A turning frame for welding fixtures has two long side tubes and a member across each end, which is this part. It passes the drive's torque from a central hub to the sides.

- The side tubes are 80 mm high and 50 wide, and the frame is 800 mm wide outside. The corners are closed and flush.
- A hub plate 224 mm wide is welded to the middle of its outer face.
- A 10 mm strip is welded beneath, with M10 through threads at 150 and 300 mm either side of the middle. Fixture screws may come out above it.
- Worst load: 6.4 kN at the centre line of one side tube, 375 mm from the middle. That tube can also twist this part with 1.7 kN m.
- 400 a year. It is painted outside and used indoors.

The corners must be flush and closed, so the end member takes the side tubes' section, 80 × 50 mm, and meets them in a mitre. It is S235 tube with a 5 mm wall, sawn at 45° to 800 mm on its long side. A mitre leaves no open tube end to cap.

Four 16 mm holes in the bottom wall, above the strip's threads, let long fixture screws pass. They also vent the tube during welding.

They are its weakest sections too. At the first hole beyond the hub the lever is 225 mm, so 6.4 kN bends it with 1.44 kN m. The drilled tube has a section modulus of about 18 cm³, which makes 80 MPa before the strip helps. The twist adds a shear of 1,700,000 / (2 × 75 × 45 × 5) = 50 MPa, and together they come to about 120 MPa, half of yield. The 80 mm side stands in the direction of that load.

CAD program (FreeCAD, mm):

```python
"""Frame end tube."""

import FreeCAD as App
import Part
from FreeCAD import Vector

VENT = 16  # above each thread of the strip; it clears the screw's tip and vents the tube for welding
FRAME_W = 800
TUBE_W, TUBE_H, TUBE_WALL, TUBE_R = 50, 80, 5, 10
FIXTURE_PITCH = 150
END_HOLES = [(FIXTURE_PITCH * k, 0) for k in (-2, -1, 1, 2)]


def rounded_bar(length, w, h, r):
    """Bar along x, centred on the origin, with its long edges rounded."""
    bar = Part.makeBox(length, w, h, Vector(-length / 2, -w / 2, -h / 2))
    return bar.makeFillet(r, [e for e in bar.Edges if e.BoundBox.XLength > length / 2])


def bore(shape, points, d, start, end):
    """Holes along z through the part that is being built."""
    return shape.cut([Part.makeCylinder(d / 2, end - start, Vector(x, y, start)) for x, y in points])


length = FRAME_W
w = TUBE_W
h = TUBE_H
wall = TUBE_WALL
r = TUBE_R
holes = [(END_HOLES, VENT, -1)]

# The stock is longer than the tube, so that the mitres cut both ends in full
stock = length + 2 * w
tube = rounded_bar(stock, w, h, r).cut(
    rounded_bar(stock, w - 2 * wall, h - 2 * wall, r - wall)
)

# 45 degree mitres, with the full length on the +y side
middle = (length - w) / 2
outline = Part.makePolygon([
    Vector(-middle + w, -w, -h),
    Vector(middle - w, -w, -h),
    Vector(middle + w, w, -h),
    Vector(-middle - w, w, -h),
    Vector(-middle + w, -w, -h),
])
tube = tube.common(Part.Face(outline).extrude(Vector(0, 0, 2 * h)))

for points, d, side in holes:
    tube = bore(tube, points, d, *sorted((0, side * h)))

result = tube
Part.show(result)
```
